This part carries everything on a 90 mm racing quadcopter. Datum: midway between front and rear motors, nose toward −y.

- Four 14 mm motors stand on top at (±37.5, −28.3) and (±32.5, 28.3). Each has four M2 screws on a 9 mm circle, on the x and y directions. A 3.2 mm clip and the shaft's end reach 1.5 mm below the foot.
- Board screws, M2, come from below, 20 × 20 mm about (0, −2).
- M3 posts with 5.7 mm screw heads: (±9, −36) and (0, 25.7).
- A soft battery, 30 mm wide, hangs underneath, centred at y = −4.8, in a 10 mm strap.
- The camera's pad has a 4.6 mm square key, 1.5 mm long, at (0, −28). Two 1.8 mm ties at x = ±5 pass behind it.

A crash puts 100 N up or down on one motor with the body held; nothing may stay bent. We need 2,000 a year, cheap and light.

The 100 N knock decides material and thickness. I use 2 mm aluminium 7075-T6, laser-cut so that no die is needed. The stress peaks on the front arms, just inboard of the neck, where they are 6.5 mm wide and 18 mm from the motor's axis. It is 100 × 18 / (6.5 × 2² / 6) = 415 MPa, against a yield near 500. At 1.5 mm it would be 740.

The 2 mm also hides the shaft's end: a 4 mm hole clears the clip, and the end stops 0.5 mm short of the underside. Board screws sit in 4 mm countersinks, so no head presses on the battery.

Horns reach 2.5 mm ahead of the front motors and behind the rear ones, so that a post in the way meets the plate before the motor. Four windows in the middle save mass and leave two diagonals from arm to arm. The nose ears are 5.8 mm wide, just enough for the screw heads. Slots of 2 × 11 mm take the strap; a 5 mm square hole takes the camera pad's key.

The part in CadQuery (millimetres):

```python
"""Bottom plate."""

import math
import cadquery as cq

FRONT_X, REAR_X, MOTOR_Y = 37.5, 32.5, 28.3  # 90 across each diagonal
ROTORS = {
    "front left": (FRONT_X, -MOTOR_Y, -1, -20),
    "front right": (-FRONT_X, -MOTOR_Y, 1, 75),
    "rear right": (-REAR_X, MOTOR_Y, -1, 86),
    "rear left": (REAR_X, MOTOR_Y, 1, 100),
}
NOSE_X, NOSE_Y, TAIL_Y = 9, -36, 25.7
POSTS = [(NOSE_X, NOSE_Y), (-NOSE_X, NOSE_Y), (0, TAIL_Y)]
M2_CLEAR, M3_CLEAR = 2.2, 3.2
BATTERY_Y = -4.8
STRAP_W = 10
BOTTOM_T = 2
EAR_R, NOSE_EDGE = 2.9, -34
EAR = [(NOSE_X - EAR_R, NOSE_Y - EAR_R, EAR_R - 0.1), (NOSE_X + EAR_R, NOSE_Y - EAR_R, EAR_R - 0.1)]
BOTTOM_OUTLINE = [
    (NOSE_X - EAR_R, NOSE_EDGE, 0.8), *EAR, (NOSE_X + EAR_R, -16.5, 2),
    (26.5, -21.5, 14), (32, -34, 10), (40.5, -38.8, 1.3), (40.4, -35, 1.8), (45, -32.5, 6.5), (45, -20.5, 7.3), (31, -19.5, 20),  # front arm and bumper
    (18.3, -8.5, 10), (18.3, 13, 12),
    (27.5, 21.2, 14), (40, 21.2, 7), (40, 32.5, 6.5), (35.4, 35, 1.8), (35.5, 38.8, 1.3), (27, 34, 10), (20, 21.5, 10),  # rear arm
    (8, 19, 5), (4, TAIL_Y + 4.5, 4), ]
STRAP_SLOT, STRAP_SLOT_X = (2, STRAP_W + 1, 0.5), 15.4
TIE_X, TIE_SLOT, TIE_SLOT_Y = 5, (3, 2, 0.5), -22.6
KEY_SLOT, KEY_SLOT_Y = (5, 5, 0.5), -28  # for the key of the camera pad
CLIP_RELIEF = 4
SIDE_WINDOW = [(3.4, 0, 1.2), (12.4, -6.8, 1.2), (12.4, 6.8, 1.2)]
END_WINDOW = [(0, 3.4, 1.2), (6.2, 10.5, 2), (6.2, 17.4, 2), (-6.2, 17.4, 2), (-6.2, 10.5, 2)]
MOTOR_PCD = 9
STACK = 20
STACK_SINK = 4
STACK_Y = -2  # forward of the middle, so that the rear blades pass the boards by 2
STACK_HOLES = [(sx * STACK / 2, sy * STACK / 2) for sx in (1, -1) for sy in (1, -1)]
STACK_POSTS = [(x, y + STACK_Y) for x, y in STACK_HOLES]


def corner_arcs(corners):
    """Start, middle and end of the arc at each corner (x, y, radius)."""
    spots = [cq.Vector(x, y) for x, y, _ in corners]
    for before, at, after, (_, _, radius) in zip(spots[-1:] + spots, spots, spots[1:] + spots[:1], corners):
        back, ahead = (before - at).normalized(), (after - at).normalized()
        half = back.getAngle(ahead) / 2
        run = radius / math.tan(half)
        yield at + back * run, at + (back + ahead).normalized() * (radius / math.sin(half) - radius), at + ahead * run


def outline(corners):
    """A closed wire through corners (x, y, radius)."""
    arcs = list(corner_arcs(corners))
    last = arcs[-1][2]
    rim = cq.Workplane("XY").moveTo(last.x, last.y)
    for start, middle, end in arcs:
        rim = rim.lineTo(start.x, start.y).threePointArc((middle.x, middle.y), (end.x, end.y))
    return rim.close()


def both_sides(half):
    return half + [(-x, y, r) for x, y, r in reversed(half) if x]


def turned(x, y, angle):
    c, s = math.cos(math.radians(angle)), math.sin(math.radians(angle))
    return x * c - y * s, x * s + y * c


def slots(points, width, length, radius):
    """Rounded rectangular cutters through the plate."""
    return cq.Workplane("XY").pushPoints(points).rect(width, length).extrude(BOTTOM_T).edges("|Z").fillet(radius)


MOTOR_SCREWS = [(x + dx, y + dy) for x, y, _, _ in ROTORS.values() for dx, dy in (turned(MOTOR_PCD / 2, 0, 90 * k) for k in range(4))]
DECK_WINDOWS = [[(u, v + STACK_Y, r) for x, y, r in window for u, v in [turned(x, y, angle)]] for window in (SIDE_WINDOW, END_WINDOW) for angle in (0, 180)]

plate = outline(both_sides(BOTTOM_OUTLINE)).extrude(BOTTOM_T)
for window in DECK_WINDOWS:
    plate = plate.cut(outline(window).extrude(BOTTOM_T))

plate = (
    plate
    .cut(slots([(STRAP_SLOT_X, BATTERY_Y), (-STRAP_SLOT_X, BATTERY_Y)], *STRAP_SLOT))
    .cut(slots([(TIE_X, TIE_SLOT_Y), (-TIE_X, TIE_SLOT_Y)], *TIE_SLOT))
    .cut(slots([(0, KEY_SLOT_Y)], *KEY_SLOT))
)

plate = (
    plate.faces(">Z").workplane(origin=(0, 0, 0))
    .pushPoints([rotor[:2] for rotor in ROTORS.values()]).hole(CLIP_RELIEF)
    .pushPoints(MOTOR_SCREWS).hole(M2_CLEAR)
    .pushPoints(POSTS).hole(M3_CLEAR)
)

result = (
    plate.faces("<Z").workplane(origin=(0, 0, 0))
    .pushPoints([(x, -y) for x, y in STACK_POSTS])  # y runs the other way seen from below
    .cskHole(M2_CLEAR, STACK_SINK, 90)  # flush over the battery
)
```
